This housing joins the two ends of a servo motor, holds its wound stator and leads the heat outside; 5,000 are needed a year. Measured from its front face, a steel stator core 90.09 mm across lies from 20 to 128 mm, and its connection board needs a 9 mm wide key near 141 mm. A front flange enters with an 89.94 mm spigot and eight M4 screws at (±29.5, ±43.5) and (±43.5, ±29.5). At 166.5 mm a rear housing enters with an 85.94 mm spigot and four M4 screws at (±42.3, ±21). 4 mm dowels: (23, -43.5) front, (27.5, -43.5) rear. A 25 mm square connector sits on top at 151.5 mm, 14 mm off centre and 47.5 mm above the axis, with four M3 screws on a 19.8 mm square. A grommet for a 16 mm hole, with an 18 mm rim 1.5 mm thick, guards its leads; its earth lead needs an M4 thread inside. M8 mounting screws pass the corners on a 115 mm circle. Peak torque is 28.3 Nm, and the wall may reach 110 °C.

The outside is the same from end to end, so I extrude it in 6063-T6 and bore the fits. The section is 99.2 mm across crowned sides, with corner channels that clear the M8 screws.

The stator seat is 90 mm, which gives 0.09 mm of shrink. That strains the wall by 0.001, about 70 MPa at most. The thinnest wall that grips the core is 4.6 mm. Because the grip fades near 110 °C, the bond of the potting resin must then carry the peak torque: on about 100 cm² at a radius of 45 mm, that is 0.06 MPa of shear. A groove 2 mm wide at 12 mm locks the resin along the axis only.

One lobe in the 85 mm extruded bore does two jobs. Bored back in steps, it leaves a low key for the board, then a full-height block 7.5 mm long for the earth screw. The connector gets a milled flat with a 16 mm hole for its leads. Two of its four M3 threads run through the wall, which is about 5 mm thick there, so its gasket must seal round the screws too, and their heads need sealing washers. The one at 141.6 mm opens below the resin's level of 143.3 mm, so I have it plugged with a greased M3x5 screw while the resin is poured. With its head on the flat, the screw ends just short of the bore and keeps the thread clean; it comes out once the resin has set, and the grease is then cleaned out, because the connector's screw goes in with thread-locking compound.

The part in CadQuery (millimetres):

```python
"""Stator housing. Its front face lies at z = 0, z points to the rear and y is up.

Stations (_AT) count from the motor's mounting face, 24 mm ahead of the housing's front face.
"""

import math
import cadquery as cq

FLANGE = 100
BODY, CROWN_R = 99.2, 200  # across the crowned sides
CHANNEL, CHANNEL_R, EDGE_R = 33, 7.5, 2  # corner channels clear the M8 mounting screws
HOUSING_AT = 24
REAR_AT = 190.5
HOUSING_LENGTH = REAR_AT - HOUSING_AT
LEAD_IN = 0.5
SEAT_DEPTH, REAR_SEAT_D = 12, 86
DOWEL = (4, 14)
DOWEL_SUNK = 7
DOWEL_TIGHT = 0.02
DOWEL_DRILL = 3.8
FRONT_DOWEL, REAR_DOWEL = (23, -43.5), (27.5, -43.5)
PITCH = {3: 0.5, 4: 0.7, 6: 1}
FLANGE_SCREW = (29.5, 43.5)
HOUSING_THREAD = 12
CORE_AT, PACKS, PACK = 44, 3, 36
CORE = PACKS * PACK
CORE_END = CORE_AT + CORE
STATOR_D = 90
HOUSING_BORE = 85
CAP_WALL = 12
BOARD_AT = CORE_END + CAP_WALL
LOCK_AT = 36
LOCK_D = 91.5
LOBE_W, EARTH_R, LOBE_AT, CLOCK_AT, CLOCK_D = 9, 37.5, 171, BOARD_AT + 0.3, 82
LOBE_END = REAR_AT - SEAT_DEPTH
RELIEF_W, RELIEF = 2, 0.2
REAR_SCREW = (42.3, 21)
PAD, PAD_W, PAD_R, LEAD_WAY = 47.5, 27, 5, 13
POWER_AT = 175.5
CONNECTOR_OFFSET = 14
BASE_SCREWS = 19.8
BASE_THREAD = 7.5
LEAD_WAY_D = 16
GROMMET_D = 18
GROMMET_T = 1.5


def four(x, y):
    return [(x, y), (-x, y), (-x, -y), (x, -y)]


def eight(x, y):
    return four(x, y) + four(y, x)


FLANGE_SCREWS = eight(*FLANGE_SCREW)
REAR_SCREWS = four(*REAR_SCREW)
BASE_HOLES = four(BASE_SCREWS / 2, BASE_SCREWS / 2)
EARTH_SCREW = (EARTH_R, 0)


def drilled_depth(size, thread):
    return thread + 3 * PITCH[size]


def tap_holes(part, plane, spots, size, thread):
    """Threads that run down from the plane, drilled three pitches deeper; two of the connector's break through into the bore."""
    return (
        part.copyWorkplane(cq.Workplane(plane))
        .pushPoints(spots)
        .cboreHole(size - PITCH[size], size, thread, drilled_depth(size, thread))
    )


def dowel_hole(part, plane):
    return (
        part.copyWorkplane(cq.Workplane(plane))
        .pushPoints([(0, 0)])
        .cboreHole(DOWEL_DRILL, DOWEL[0] - DOWEL_TIGHT, DOWEL_SUNK, DOWEL_SUNK + 1)
    )


def plug(plane, spot, d, depth):
    """A cylinder that runs down from the plane, to cut a hole with."""
    return cq.Workplane(plane).pushPoints([spot]).circle(d / 2).extrude(-depth)


def facing_front(x=0, y=0):
    return cq.Plane((x, y, 0), (1, 0, 0), (0, 0, -1))


def facing_rear(z, x=0, y=0):
    return cq.Plane((x, y, z), (1, 0, 0), (0, 0, 1))


def on_top(x, height, z):
    return cq.Plane((x, height, z), (1, 0, 0), (0, 1, 0))


def make_body():
    """The body: four crowned sides and four corner channels."""
    side, centre = BODY / 2, BODY / 2 - CROWN_R
    corner = (centre + math.sqrt(2 * CROWN_R**2 - centre**2)) / 2  # where two crowns meet
    channels = (
        cq.Workplane("XY")
        .pushPoints(four(CHANNEL + BODY / 4, CHANNEL + BODY / 4))
        .rect(BODY / 2, BODY / 2)
        .extrude(HOUSING_LENGTH)
        .edges("|Z")
        .fillet(CHANNEL_R)
    )
    return (
        cq.Workplane("XY")
        .moveTo(corner, corner)
        .threePointArc((0, side), (-corner, corner))
        .threePointArc((-side, 0), (-corner, -corner))
        .threePointArc((0, -side), (corner, -corner))
        .threePointArc((side, 0), (corner, corner))
        .close()
        .extrude(HOUSING_LENGTH)
        .cut(channels)
        .edges("|Z")
        .filter(lambda e: max(abs(e.Center().x), abs(e.Center().y)) > corner)
        .fillet(EDGE_R)
    )


def make_bore():
    """The bore's space, with a notch that leaves one lobe."""
    lobe = (
        cq.Workplane("XY")
        .center(EARTH_R + LOBE_W, 0)
        .slot2D(3 * LOBE_W, LOBE_W)
        .extrude(HOUSING_LENGTH)
    )
    return (
        cq.Workplane("XY")
        .circle(HOUSING_BORE / 2)
        .extrude(HOUSING_LENGTH)
        .cut(lobe)
        .edges("|Z")
        .edges(">X")
        .fillet(0.6)
    )


def seat_cut(d, face, way, depth):
    """A bored seat with a lead-in, from the face at z along way."""
    outline = [(0, -1), (d / 2 + LEAD_IN, -1), (d / 2 + LEAD_IN, 0), (d / 2, 2 * LEAD_IN), (d / 2, depth), (0, depth)]
    return (
        cq.Workplane("XZ")
        .polyline([(x, face + way * z) for x, z in outline])
        .close()
        .revolve(360, (0, 0, 0), (0, 1, 0))
    )


def connector_pad(part, x, z):
    """The milled flat for a connector's base, with the way for its leads, the grommet's seat and four M3 threads."""
    top = on_top(x, PAD, z)
    flat = (
        cq.Workplane(top)
        .center(PAD_R, 0)  # it runs out of the crown on the outer side
        .rect(PAD_W + 2 * PAD_R, PAD_W)
        .extrude(FLANGE / 2 - PAD)
        .edges("|Y")
        .fillet(PAD_R)
    )
    part = (
        part.cut(flat)
        .cut(plug(top, (0, 0), LEAD_WAY_D, LEAD_WAY))
        .cut(plug(top, (0, 0), GROMMET_D, GROMMET_T))
    )
    return tap_holes(part, top, BASE_HOLES, 3, BASE_THREAD)


def make_stator_housing():
    shoulder, lobe_end = CORE_END - HOUSING_AT, LOBE_END - HOUSING_AT
    housing = make_body().cut(make_bore())
    # Stator seat with a relief at its shoulder and a groove for the resin, the lobe's two steps, and the rear housing's seat
    housing = housing.cut(seat_cut(STATOR_D, 0, 1, shoulder))
    for station, d, width in (
        (CORE_END, STATOR_D + 2 * RELIEF, RELIEF_W),
        (LOCK_AT + RELIEF_W, LOCK_D, RELIEF_W),
        (CLOCK_AT, HOUSING_BORE, CORE),
        (LOBE_AT, CLOCK_D, CORE),
    ):
        housing = housing.cut(plug(facing_rear(station - HOUSING_AT), (0, 0), d, width))
    housing = housing.cut(seat_cut(REAR_SEAT_D, HOUSING_LENGTH, -1, SEAT_DEPTH))
    housing = tap_holes(housing, facing_front(), FLANGE_SCREWS, 4, HOUSING_THREAD)
    housing = tap_holes(housing, facing_rear(HOUSING_LENGTH), REAR_SCREWS, 4, HOUSING_THREAD)
    housing = connector_pad(housing, CONNECTOR_OFFSET, POWER_AT - HOUSING_AT)  # a greased M3x5 screw plugs its thread at z = 141.6 while the resin is poured
    # Thread for the earth screw, and reamed holes for the dowels
    housing = housing.cut(plug(facing_rear(lobe_end), EARTH_SCREW, 4, LOBE_END - LOBE_AT))
    housing = dowel_hole(housing, facing_front(*FRONT_DOWEL))
    return dowel_hole(housing, facing_rear(HOUSING_LENGTH, *REAR_DOWEL))


result = make_stator_housing()
```
